- A seven-way signal socket on the outside of a servo motor; IP67 with its plug on.
- Datum: centre of the motor's pad, z outward, x along the pad.
- Pad: 20 x 15 mm with 4 mm corners; 10 mm hole with a counterbore 12.6 mm wide and 0.8 mm deep for an O-ring of 10 mm bore and 1 mm cord; M2 threads at (6.6, -4.8) and opposite.
- Pins: 0.5 mm wire, 7.5 mm long, at 1 mm pitch in x, alternately at y -0.6 and +0.6; leads are soldered on below.
- Plug: its nose fits a well of 13.4 x 3.6 mm and stops at z 1.8. A key on its -y side, between x -3.5 and 6.2, trails the nose by 2.2 mm. M2 screws hold it at (6.2, 4.6) and opposite.
- A plug turned round must not touch the pins, nor may a flat knock.
- Height limit: 13.5 mm. Volume: 60,000 a year.

Seven fine pins at 1 mm pitch are best fixed by moulding round them, here in PBT-GF30 V0.

- The base covers the pad and is 1.5 mm thick. Two 2.2 mm holes take its screws. A 9.9 mm spigot enters the pad's hole, and the base squeezes the O-ring from 1 to 0.8 mm.
- The block rises to 7.5 mm with 1.1 mm walls along the well's long sides. Its front wall is cut down to 4 mm for the plug's key.
- The pins are placed to end at 4.8 mm, 2.7 mm below the rim, out of reach of a flat knock. If the plug is turned round, its key lands on the full-height wall at 7.5 mm while the nose is at 5.3 mm, 0.5 mm short of the pins.
- Two corners of the block widen into towers for the plug's screws. Their 3 mm holes are 5.5 mm deep and take threaded metal inserts, since M2 threads in plastic would wear out with repeated use.

The model, in FreeCAD:

```python
"""Encoder socket."""

import math

import FreeCAD as App
import Part
from FreeCAD import Vector

CORE_DRAFT = 2
MOULD_DRAFT = 0.6
LEAD_IN = 0.3
PAD_L = 20
PAD_W = 15
PAD_R = 4
PAD_H = 1.5
PAD_HOLE = 10
BASE_T, BLOCK_L, BLOCK_W, BLOCK_TOP = 1.5, 16.8, 5.8, 7.5
WELL_L, WELL_W, WELL_FLOOR, KEYING_DEPTH = 13.4, 3.6, 1.8, 3.5
SOCKET_SCREW_AT, INSERT_AT, TOWER_W = (6.6, -4.8), (6.2, 4.6), 4.4  # each repeats across the middle
INSERT_D = 3
INSERT_HOLE = 5.5
SOCKET_HOLE = 2.2
SIGNAL_PIN_D = 0.5
SIGNAL_PINS = [(k - 3, 0.6 if k % 2 else -0.6) for k in range(7)]
SOCKET_WALL = 1


def polar(r, angle):
    return r * math.cos(math.radians(angle)), r * math.sin(math.radians(angle))


def turned(point, angle):
    """A point, or a corner with its radius, turned about the axis."""
    x, y, *radius = point
    c, s = polar(1, angle)
    return (x * c - y * s, x * s + y * c, *radius)


def round_about(points, angles):
    return [turned(point, angle) for angle in angles for point in points]


def rectangle(length, width, radius):
    """The corners of a centred rectangle."""
    x, y = length / 2, width / 2
    return [(-x, -y, radius), (x, -y, radius), (x, y, radius), (-x, y, radius)]


def rounded_polygon(corners, z, inset=0):
    """A wire from right-angled corners (x, y, radius), anticlockwise, moved inwards by the inset."""
    points = [Vector(cx, cy, z) for cx, cy, _ in corners]
    bends = []
    for i, corner in enumerate(corners):
        before = (points[i] - points[i - 1]).normalize()
        after = (points[(i + 1) % len(points)] - points[i]).normalize()
        tip = points[i] + (after - before) * inset
        radius = corner[2]
        # an outer corner's inward diagonal is after - before, an inner corner's is the reverse
        turn = 1 if before.cross(after).z > 0 else -1
        tip = points[i] + (after - before) * (inset * turn)
        if radius:
            radius -= inset * turn
        start, end = tip - before * radius, tip + after * radius
        middle = start + after * radius + (before - after) * (radius / math.sqrt(2))
        bends.append((start, middle, end, radius))
    edges = []
    for i, (start, middle, end, radius) in enumerate(bends):
        edges.append(Part.LineSegment(bends[i - 1][2], start).toShape())
        if radius:
            edges.append(Part.Arc(start, middle, end).toShape())
    return Part.Wire(edges)


def drafted(corners, z, amount, angle):
    """A prism from height z that narrows by the angle along its way; a negative amount goes down."""
    inset = abs(amount) * math.tan(math.radians(angle))
    return Part.makeLoft([rounded_polygon(corners, z), rounded_polygon(corners, z + amount, inset)], True, True)


def section(points):
    """The half section (diameter, z) of a round feature, ready to revolve."""
    corners = [Vector(d / 2, 0, z) for d, z in points]
    return Part.Face(Part.makePolygon(corners + corners[:1]))


def hole(diameter, point):
    """A cutter through the whole part."""
    return Part.makeCylinder(diameter / 2, BLOCK_TOP + PAD_H + 2, Vector(*point, -PAD_H - 1))


x, y = INSERT_AT
tower_end, tower_side = y + TOWER_W / 2, x - TOWER_W / 2
block = round_about([(BLOCK_L / 2, -BLOCK_W / 2, 0.6), (BLOCK_L / 2, tower_end, 1.2), (tower_side, tower_end, 1.2), (tower_side, BLOCK_W / 2, 0.4)], (0, 180))

socket = drafted(rectangle(PAD_L, PAD_W, PAD_R), 0, BASE_T, CORE_DRAFT)
socket = socket.makeFillet(0.4, [e for e in socket.Edges if e.CenterOfMass.z > BASE_T - 1e-3])
socket = socket.fuse(drafted(block, 0, BLOCK_TOP, MOULD_DRAFT)).removeSplitter()
socket = socket.cut(drafted(rectangle(WELL_L, WELL_W, 0.4), BLOCK_TOP, WELL_FLOOR - BLOCK_TOP, MOULD_DRAFT))
# the lowered front wall keys the plug
keying = [(-tower_side + 0.5, -BLOCK_W / 2 - 0.2, 0), (WELL_L / 2 - 0.5, -BLOCK_W / 2 - 0.2, 0), (WELL_L / 2 - 0.5, 0, 0), (-tower_side + 0.5, 0, 0)]
socket = socket.cut(drafted(keying, BLOCK_TOP, -KEYING_DEPTH, MOULD_DRAFT))
insert_end = INSERT_D / 2 - INSERT_HOLE * math.tan(math.radians(MOULD_DRAFT / 2))
for point in round_about([INSERT_AT], (0, 180)):
    socket = socket.cut(Part.makeCone(INSERT_D / 2, insert_end, INSERT_HOLE, Vector(*point, BLOCK_TOP), Vector(0, 0, -1)))
for point in round_about([SOCKET_SCREW_AT], (0, 180)):
    socket = socket.cut(hole(SOCKET_HOLE, point))
# the spigot that enters the pad's hole
d = PAD_HOLE - 0.1
spigot = section([(d, 0), (d, LEAD_IN - PAD_H), (d - 2 * LEAD_IN, -PAD_H), (d - 2 * SOCKET_WALL, -PAD_H), (d - 2 * SOCKET_WALL - 0.1, 0)])
socket = socket.fuse(spigot.revolve(Vector(0, 0, 0), Vector(0, 0, 1), 360)).removeSplitter()
for point in SIGNAL_PINS:
    socket = socket.cut(hole(SIGNAL_PIN_D, point))

result = socket
Part.show(result)
```
